- Closes the front of a robot's elbow and carries the forearm's roll reducer.
- Datum: roll axis and elbow face; forward, right (seen from the front) and up are positive.
- Elbow: pilot Ø74 × 2.5; M5 threads at radius 46.5 (5, 60, 120, 175°) and at (±41, −72).
- Reducer: Ø80, face at 11.5, twelve M3 screws on Ø74 from 15°. Behind it, a 30 × 42 × 7 bearing and a Ø36 pulley hub.
- The forearm turns from 20 forward, Ø109. At its zero, a key lies across a 3.2 mm notch in its rim, at 180°, and one in this part.
- Belt motor behind, at (−15, −48): its Ø8 keyed shaft reaches 4.5. It hangs on M4 posts ending at 0.5: one fixed at (−30, 0), two at (−31.3, −64.2) and (1.3, −64.2) that slide ±1.2 vertically and are clamped from the front, with Ø12 washers under the screws.
- Bending 107 N·m at peak. Oil mist outside.
- 400 a year.

One piece has to line up the reducer, its bearing and the elbow. I mill it from 6061-T6 plate in two set-ups and paint it.

From the front come the Ø80 reducer pilot, the Ø41.99 bearing seat and a Ø38 way for the pulley's hub. The nose ends 19 mm forward, 1 mm short of the turning forearm. Four screw heads are sunk into it, so they clear the forearm.

Below, the plate thins to a 7.5 mm chin. Its two screws lie 112 mm below the top pair, so peak bending puts 107 / 0.112 = 0.96 kN on a pair.

Two slots in the chin let the motor's posts slide for belt tension. They reach at most 4.65 mm from their screws, so the Ø12 washers cover them against the oil mist at every setting. A blind Ø14 pocket, 5.5 mm deep, gives the shaft 1 mm at its tip and room to move sideways. The fixed post has a blind thread, so nothing opens to the outside there.

The part in FreeCAD (millimetres):

```python
"""Roll housing. x is forward, y right (seen from the front), z up.

The origin lies on the elbow's axis, 52.5 behind the elbow face and 40 below the roll axis.
"""

import math
import FreeCAD as App
import Part
from FreeCAD import Vector

FORWARD = Vector(1, 0, 0)


def polar(r, angle, about=(0, 0)):
    return about[0] + r * math.cos(math.radians(angle)), about[1] + r * math.sin(math.radians(angle))


def bolt_circle(d, count, first=0, about=(0, 0)):
    return [polar(d / 2, first + 360 * k / count, about) for k in range(count)]


def grid(us, vs):
    return [(u, v) for u in us for v in vs]


def slot(a, b, width):
    return [(*a, width / 2), (*b, width / 2)]


def slots(points, d, along):
    return [slot((u - along[0], v - along[1]), (u + along[0], v + along[1]), d) for u, v in points]


def pitch_radius(teeth):
    return teeth * BELT_PITCH / math.tau


def belt_span(length, a, b):
    """The centre distance at which a belt is taut."""
    free = length - BELT_PITCH * (a + b) / 2
    return (free + math.sqrt(free ** 2 - 8 * (pitch_radius(a) - pitch_radius(b)) ** 2)) / 4


def leg(span, across):
    return round(math.sqrt(span ** 2 - across ** 2), 2)


ROLL_Z = 40
ROLL = (0, ROLL_Z)
LEAD_IN = 0.5
PLAY = 0.04
GRIP = 0.01
CLEAR = {4: 4.5, 5: 5.5}
PITCH = {3: 0.5, 4: 0.7}
NOTCH = 3.2
MOTOR_CIRCLE = 46
BELT_PITCH = 3
ROLL_MOTOR_TEETH = 30
ROLL_TEETH = 48
ROLL_BELT = 219
ELBOW_X = 52.5
ROLL_SEAT = 64
ROLL_NOSE = 71.5
CHIN_X = 60
ROLL_PLATE_X = 32
SMALL_PLATE = 5
ROLL_MOTOR_AT = (-15, ROLL_Z - leg(belt_span(ROLL_BELT, ROLL_MOTOR_TEETH, ROLL_TEETH), 15))
FIXED_POST = (-30, ROLL_Z)
POST = 16
TAKE_UP = 1.2
ROLL_MOTOR_HOLES = bolt_circle(MOTOR_CIRCLE, 4, 45, ROLL_MOTOR_AT)
SLIDING_POSTS = ROLL_MOTOR_HOLES[2:]
POST_SEAT = ROLL_PLATE_X + SMALL_PLATE + POST
PILOT_X = ELBOW_X - 1.5
NOSE_SCREWS = [polar(46.5, a, ROLL) for a in (5, 60, 120, 175)]
CHIN_SCREWS = grid((-41, 41), (-32,))
ROLL_OUTLINE = [(41, -32, 7), (*ROLL, 56), (-41, -32, 7)]


def prism(circles, low, high):
    """The body between two levels of x, inside a belt around circles (y, z, radius)."""
    ways = []
    for a, b in zip(circles, circles[1:] + circles[:1]):
        heading = math.atan2(b[1] - a[1], b[0] - a[0])
        lean = math.asin((b[2] - a[2]) / math.hypot(b[0] - a[0], b[1] - a[1]))
        ways.append(math.degrees(heading - lean) - 90)
    arcs = []
    for (u, v, r), come, go in zip(circles, ways[-1:] + ways, ways):
        turn = (go - come) % 360
        arcs.append([Vector(low, *polar(r, come + turn * k, (u, v))) for k in (0, 0.5, 1)])
    edges = []
    for arc, following in zip(arcs, arcs[1:] + arcs[:1]):
        edges.append(Part.Arc(*arc).toShape())
        edges.append(Part.LineSegment(arc[2], following[0]).toShape())
    return Part.Face(Part.Wire(edges)).extrude(FORWARD * (high - low))


def spun(corners, at):
    """A body of revolution about an axis along x, from corners (radius, x)."""
    points = [Vector(x, at[0] + r, at[1]) for r, x in corners]
    face = Part.Face(Part.makePolygon(points + points[:1]))
    return face.revolve(Vector(0, *at), FORWARD, 360)


def drilled(points, d, low, high):
    return [Part.makeCylinder(d / 2, high - low, Vector(low, *at), FORWARD) for at in points]


def tapped(points, d, top, depth, way):
    """Tapped holes that go from x = top forward (way 1) or back (way -1)."""
    r, core = d / 2, (d - PITCH[d]) / 2
    thread = top + way * depth
    end = thread + way * 2 * PITCH[d]  # a tap needs room under it
    tip = end + way * core * math.tan(math.radians(20))
    section = [(0, top), (0, tip), (core, end), (core, thread), (r, thread), (r, top)]
    return [spun(section, at) for at in points]


# plate, with the pilot behind it and the collar and nose in front
plate = prism(ROLL_OUTLINE, ELBOW_X, CHIN_X)
pilot = (74 - PLAY) / 2
collar = 111 / 2
nose = 106 / 2
turned = spun([
    (0, PILOT_X), (pilot - LEAD_IN, PILOT_X), (pilot, PILOT_X + LEAD_IN), (pilot, CHIN_X),
    (collar, CHIN_X), (collar, ROLL_SEAT), (nose, ROLL_SEAT),
    (nose, ROLL_NOSE - LEAD_IN), (nose - LEAD_IN, ROLL_NOSE), (0, ROLL_NOSE),
], ROLL)
housing = plate.fuse(turned).removeSplitter()

# reducer pilot, bearing seat and pulley way
reducer = 80 / 2
bearing = (42 - GRIP) / 2
pulley_way = 38 / 2
bore = spun([
    (0, ROLL_NOSE), (reducer + LEAD_IN, ROLL_NOSE), (reducer, ROLL_NOSE - LEAD_IN), (reducer, ROLL_SEAT),
    (bearing + LEAD_IN, ROLL_SEAT), (bearing, ROLL_SEAT - LEAD_IN), (bearing, ROLL_SEAT - 7),
    (pulley_way, ROLL_SEAT - 7), (pulley_way, ELBOW_X - 3), (0, ELBOW_X - 3),
], ROLL)
housing = housing.cut(bore)

cuts = []
# reducer screws
cuts += tapped(bolt_circle(74, 12, 15, ROLL), 3, ROLL_SEAT, 9, -1)
# screw heads
cuts += drilled(NOSE_SCREWS, 9.5, CHIN_X, ROLL_NOSE)
# screws
cuts += drilled(NOSE_SCREWS + CHIN_SCREWS, CLEAR[5], ELBOW_X - 0.5, CHIN_X)
# tensioning slots
cuts += [prism(outline, ELBOW_X, CHIN_X) for outline in slots(SLIDING_POSTS, CLEAR[4], (0, TAKE_UP))]
# zero notch
cuts.append(prism(slot((-53.6, ROLL_Z), (-58, ROLL_Z), NOTCH), ROLL_NOSE - 6, ROLL_NOSE))
# room for the motor shaft
cuts += drilled([ROLL_MOTOR_AT], 14, ELBOW_X, ELBOW_X + 5.5)
# post seats
cuts += drilled([FIXED_POST, *SLIDING_POSTS], 12, PILOT_X, POST_SEAT)
# fixed post
cuts += tapped([FIXED_POST], 4, POST_SEAT, 7.5, 1)

result = housing.cut(cuts).removeSplitter()
Part.show(result)
```
